This is the elastic element of a force sensor behind a robot's tool face. It must bend measurably under 50 N and 10 Nm, and survive 35 Nm of twist when a brake slips.

Take the upper face as z = 0. Its rim bears on a ledge in a housing with a 64 mm bore; the ledge reaches in to 47 mm. Six M3 screws come through the ledge into your part, on a 55 mm circle from 30°, every 60°. The tool flange bears on the lower face, z = −6, with a hub 28 mm across and an 8 mm centring stub, 3 mm long. Six M3 screws go through your part into it, on a 19 mm circle from 30°. Two 4 mm pins on the same circle, at 0° and 180°, stand 5 mm up from it and carry the twist.

A bought gauge foil has pads 6.5 mm wide at 60°, 180° and 300°, centred at 18.75 mm radius. 4,000 a year.

Between rim and hub there is a free annulus from 14 to 23.5 mm in radius. Three curved windows through it leave three spokes under the gauge pads. I turn the disc from 7075-T6, whose high yield strength keeps the reading elastic, and mill the windows.

The spokes are 7 mm wide at their narrowest, just over the pad, and 6 mm thick. The windows have round ends, so the spokes widen into hub and rim without a sharp corner.

At 35 Nm each spoke carries 35 / (3 × 0.01875) = 620 N at its middle. Over 4.75 mm to the root that bends a 7 × 6 section with about 60 MPa, far below yield. Signal size and cross-talk still need calibrating.

Each pin takes 35 / 0.019 = 1.8 kN. The pin holes are reamed together with those of the tool flange, so that both pins share it. The outside clears the housing bore by 0.06 mm, which centres the disc.

The part in CadQuery (millimetres):

```python
"""Sensor spider. Three gauged spokes carry the tool flange."""

import math
import cadquery as cq


def sin(angle):
    return math.sin(math.radians(angle))


def cos(angle):
    return math.cos(math.radians(angle))


def polar(radius, angle):
    return radius * cos(angle), radius * sin(angle)


def spaced(radius, count, first=0):
    return [polar(radius, first + 360 * k / count) for k in range(count)]


LEAD_IN = 0.5  # chamfer on the upper outer edge, which enters the housing bore first
CLEARANCE = {2.5: 2.9, 3: 3.4, 4: 4.5, 5: 5.5}
LEDGE_R = 23.5
SENSOR_BORE_R = 32
SPIDER, SPIDER_HUB_R, SPIDER_BORE_R, SPOKE, SPOKE_ANGLES = 6, 14, 4, 7, (60, 180, 300)  # force sensor
RIM_HOLES = spaced(27.5, 6, 30)
HUB_HOLES = spaced(9.5, 6, 30)
HUB_DOWELS = spaced(9.5, 2)
DOWEL = 4
SPIDER_R = SENSOR_BORE_R - 0.06

WINDOW_R, WINDOW = (SPIDER_HUB_R + LEDGE_R) / 2, LEDGE_R - SPIDER_HUB_R
WINDOW_START = math.degrees(math.asin((SPOKE + WINDOW) / 2 / WINDOW_R))


def window(angle):
    """The arc slot between the spoke at this angle and the next one."""
    start, middle, end = angle + WINDOW_START, angle + 60, angle + 120 - WINDOW_START
    return (
        cq.Workplane("XY")
        .moveTo(*polar(LEDGE_R, start))
        .threePointArc(polar(LEDGE_R, middle), polar(LEDGE_R, end))
        .tangentArcPoint(polar(SPIDER_HUB_R, end), relative=False)
        .threePointArc(polar(SPIDER_HUB_R, middle), polar(SPIDER_HUB_R, start))
        .tangentArcPoint(polar(LEDGE_R, start), relative=False)
        .close()
        .extrude(-SPIDER)
    )


spider = (
    cq.Workplane("XY")
    .circle(SPIDER_R)
    .extrude(-SPIDER)
    .faces(">Z")
    .edges()
    .chamfer(LEAD_IN)
    .faces(">Z")
    .workplane()
    .hole(2 * SPIDER_BORE_R)
    .pushPoints(RIM_HOLES)
    .hole(3)
    .pushPoints(HUB_HOLES)
    .hole(CLEARANCE[3])
    .pushPoints(HUB_DOWELS)
    .hole(DOWEL)
)
for angle in SPOKE_ANGLES:
    spider = spider.cut(window(angle))

result = spider
```
